This is the left-hand landing skid of a 108 kg spraying drone; 500 of this hand are needed a year.

Datum: midway between its two sockets, level with the stops that the skid's ends meet. The sockets are 28.5 mm in bore and 68 mm deep, 290 mm ahead of and behind the datum, and 180.5 mm left of the aircraft's middle. Screws enter 28 mm below the stops, from the outer sides. Cross braces clamp on about 253 mm below the stops.

The frame stands 8.5 degrees nose down, so the ground is 511 mm below the datum and nearer in front. Rubber feet add 3 mm under the skid. Put the feet at least 230 mm out from the aircraft's middle and 500 mm apart lengthwise, with 60 mm of clearance for stubble between them.

A 2 g landing on this side alone puts 1,060 N on each foot.

Two legs, two footings and the piece between them can all be one tube, with no joint near the ground. I bend it from 28 x 1.5 mm 6061 tube, which slides into the 28.5 mm sockets. All ten bends have a 62 mm radius, so one bending die makes the whole skid. The outside of the bends stretches by 14 / 62 = 23%, at which T6 tube cracks, so it is bent over a mandrel as T4 and aged to T6 afterwards.

From the stops the legs go straight down for 77 mm in front and 80 mm behind, then splay outward by 10.2 degrees. That puts the feet 245 mm from the aircraft's middle in front and 260 mm behind. Each footing is a straight run parallel to the ground, where a rubber foot fits. Between them the tube arches more than 80 mm above the ground.

The leg stands up to 96 mm lengthwise from its foot. That bends it with 1,060 x 96 = 102 N m, or 130 MPa, about half of what the alloy yields at. Each leg has two 3.4 mm pilot holes for the socket's screws.

The model, in CadQuery:

```python
"""Left skid. One bent tube: two legs, two feet and an arch between them.

The origin is in the aircraft's middle, 180.5 mm to the right of the datum and 44 mm above it; x points left, y to the tail, and z up along the sockets.
"""

from math import cos, radians, sin, tan
import cadquery as cq

PILOT = 3.4
SIDES = (1, -1)
FRAME_Z, FRAME_PITCH = 549, 8.5
RAIL_W = 35
RAIL_H = 65
RAIL_OUT, BEAM_Y = 198, 290
RAIL_X = RAIL_OUT - RAIL_W / 2
RAIL_TOP = RAIL_H / 2
CHEEK = 7.5
LEG_D, LEG_BEND, LEG_SPLAY, LEG_KNEE = 28, 62, 10.2, -134  # bend radius
TUBE_THIN = 1.5  # wall of the tube
MOUNT_T = 4
MOUNT_SCREW = 32
FOOT_D = 34
SKID = [(-390, -376), (-380, None), (-264, None), (-161, -422), (117, -467), (202, None), (327, None), (364, -409)]  # (y, z); None lies on the ground
DOWN = (0, 0, -1)

CHEEK_TOP = RAIL_TOP + CHEEK
LEG_TOP = -CHEEK_TOP - MOUNT_T


def skid_corners(hand=1):
    ground = lambda y: (FOOT_D / 2 - FRAME_Z - y * sin(radians(FRAME_PITCH))) / cos(radians(FRAME_PITCH))
    side = [(-BEAM_Y, LEG_TOP), (-BEAM_Y, LEG_KNEE), *((y, z or ground(y)) for y, z in SKID), (BEAM_Y, LEG_KNEE), (BEAM_Y, LEG_TOP)]
    return [cq.Vector(hand * (RAIL_X + max(LEG_KNEE - z, 0) * tan(radians(LEG_SPLAY))), y, z) for y, z in side]


def skid_holes(hand=1):
    """Two pilot holes in each leg, on its outer sides."""
    tops = [(cq.Vector(hand * RAIL_X, end * BEAM_Y, -CHEEK_TOP - MOUNT_SCREW), cq.Vector(*out)) for end in SIDES for out in ((hand, 0, 0), (0, end, 0))]
    return [((top + out * (LEG_D / 2)).toTuple(), (out * -1).toTuple(), PILOT, 4) for top, out in tops]


hand = 1

points = skid_corners(hand)
edges = []
start = points[0]
for a, b, c in zip(points, points[1:], points[2:]):
    into, out = (b - a).normalized(), (c - b).normalized()
    reach = LEG_BEND * tan(into.getAngle(out) / 2)
    bend_start, bend_end = b - into * reach, b + out * reach
    edges.append(cq.Edge.makeLine(start, bend_start))
    edges.append(cq.Edge.makeTangentArc(bend_start, into, bend_end))
    start = bend_end
edges.append(cq.Edge.makeLine(start, points[-1]))
path = cq.Wire.assembleEdges(edges)

skid = (
    cq.Workplane(cq.Plane(origin=points[0].toTuple(), xDir=(1, 0, 0), normal=DOWN))
    .circle(LEG_D / 2)
    .circle(LEG_D / 2 - TUBE_THIN)
    .sweep(path, transition="transformed")
)
for entry, along, d, depth in skid_holes(hand):
    drill = cq.Workplane(cq.Plane(origin=entry, xDir=(0, 0, 1), normal=along)).circle(d / 2).extrude(depth)
    skid = skid.cut(drill)

result = skid
```
